- Gives a servo motor's rotor metal that can be drilled away for balancing, one ring at each end of the core.
- Shaft seat: steel, 20.06 mm, 112.6 mm long; the magnet core takes 101.6 mm of it, and the rings share the rest.
- Strong magnets, 42.4 mm over their outside, end right beside the ring. Their flux must not be short-circuited.
- The rotor weighs about 1.4 kg and is balanced to G 2.5 at 3,000 rpm, so about 11 g mm may remain.
- The stator's bore is 44 mm, and the rotor passes through it at assembly.
- The rotor may run 80 K warmer than the room.
- 2,000 rings a year.

The ring lies right beside the ends of the magnets, so steel would short their flux. Aluminium wouldn't, but brass is three times as heavy, and each drilled hole corrects three times as much. A hole 5 mm wide and 3 mm deep, 16 mm from the axis, takes out 0.5 g, or 8 g mm.

The ring is 5 mm thick, so two of them fit on the seat beside the core. At 42 mm outside it stays below the magnets and passes the stator with 1 mm all round.

Its 20 mm bore is pressed on with 0.06 mm of interference. Brass grows more than steel, but over 80 K this costs only 0.013 mm. The ring is turned from bar in C360, which cuts freely, and its edges are chamfered by 0.5 mm to start the press fit.

The model, in FreeCAD:

```python
"""Balancing ring."""

import FreeCAD as App
import Part
from FreeCAD import Vector

LEAD_IN = 0.5
CORE_BORE = 20
RING_D, RING_T = 42, 5

# The holes that balancing drills in its face differ from rotor to rotor, and are left out
ring = Part.makeCylinder(RING_D / 2, RING_T).cut(Part.makeCylinder(CORE_BORE / 2, RING_T))
ring = ring.makeChamfer(LEAD_IN, [e for e in ring.Edges if isinstance(e.Curve, Part.Circle)])

result = ring
Part.show(result)
```
